Where an arm leaves a drone's hull, an arched opening must be closed round the arm's socket, against rain and dust.

Datum: the hull's rim plane, z = 0; x runs outward along the arm's heading.

- Socket: its axis passes x 0, z 35 and rises outward by 5°. The barrel is 36 mm; a 48 mm head begins 5.5 mm out along the axis, its back edge chamfered by 0.5 mm. The cover must go on over the barrel from behind.
- Hull: an arch 56.8 mm wide with a round top, concentric with the socket and straight-sided down to the rim. Sponge tape, 2 mm thick, fills the gap between hull and cover.
- Below: the rim's sponge gasket, at z = 0.
- Behind: a metal mount begins at x -26. The frame's two plates come closer: they end at x -25.3, and lie at z 2 to 3.5 and z 57 to 58.2.

The socket carries all the load; this part carries none and must not get into its path. 300 a year, painted like the hull.

With no load to carry, the cover only has to seal three ways: to the hull, to the gasket and to the socket. It is a thin shell, 1.2 mm thick, of sintered and painted PA12. A two-part mould, drawn along the socket's axis, could make it without slides, but 300 a year hardly pay for one; powder needs no mould.

The arch is 54 mm wide, which leaves 1.4 mm for the 2 mm tape and so squeezes it by about a third. A skirt runs back to x -25, giving the tape a full bed and keeping 1 mm away from the mount, but only 0.3 mm from the edges of the frame's plates. Sintering, paint and a thick bed of sealant can use that up; where the skirt touches a plate, its rear edge is sanded back.

From the face a round boss, 53 mm across, reaches out to the socket's head. Inside it a thin ring with a 36.6 mm hole slides over the barrel and is bedded in sealant on the back of the head. The barrel centres it to within 0.3 mm, which still leaves the tape squeezed by 15% on the looser side. The 48.3 mm recess is only 0.6 mm deep and takes in no more than the head's chamfer, so it can't be relied on to centre the cover. The cover is thus held by the socket and clamped by nothing.

The part in CadQuery (millimetres):

```python
"""Mount cover. The grey tab that closes the hull's arch round a socket; it carries no load."""

import cadquery as cq

PRINT_GAP = 0.3
CANOPY_T = 1.2
ARM_Z = 35
ARM_RISE = 5
TAB_W, TAB_FACE, BOSS_D, BOSS_END = 54, -7, 53, 6
SOCKET_D = 48
COVER_REAR, COVER_T = -25, CANOPY_T
BARREL_D = 36
SOCKET_HEAD = 5.5
GLUE_GAP = 0.1


def across(x):
    """The plane square to x, with y to the right and z up."""
    return cq.Workplane("YZ", origin=(x, 0, 0))


def arch(x, grow=0, low=-ARM_Z - 10):
    """Section of the cover, square to the socket's axis."""
    r = TAB_W / 2 + grow
    return across(x).moveTo(r, 0).threePointArc((0, r), (-r, 0)).lineTo(-r, low).lineTo(r, low).close()


def rod(d, x0, x1):
    """Cylinder along the socket's axis."""
    return across(x0).circle(d / 2).extrude(x1 - x0)


depth = TAB_FACE - COVER_REAR + 5
cover = (
    arch(TAB_FACE).extrude(-depth)
    .cut(arch(TAB_FACE - COVER_T, -COVER_T).extrude(-depth))
    .union(rod(BOSS_D, TAB_FACE - 1, BOSS_END))
)
lip = SOCKET_HEAD - GLUE_GAP  # it is bedded on the back of the socket's head
for d, start, end in (
    (BOSS_D - 2 * COVER_T, COVER_REAR, lip - COVER_T),
    (BARREL_D + 2 * PRINT_GAP, lip - COVER_T, lip),
    (SOCKET_D + PRINT_GAP, lip, BOSS_END),
):
    cover = cover.cut(rod(d, start, end))

# tilt to the arm's rise, then trim square at the rear and the bottom
cover = cover.rotate((0, 0, 0), (0, 1, 0), -ARM_RISE).translate((0, 0, ARM_Z))
room = cq.Workplane("XY", origin=(COVER_REAR, 0, 0)).box(40, 80, 80, centered=(False, True, False))

result = cover.intersect(room)
```
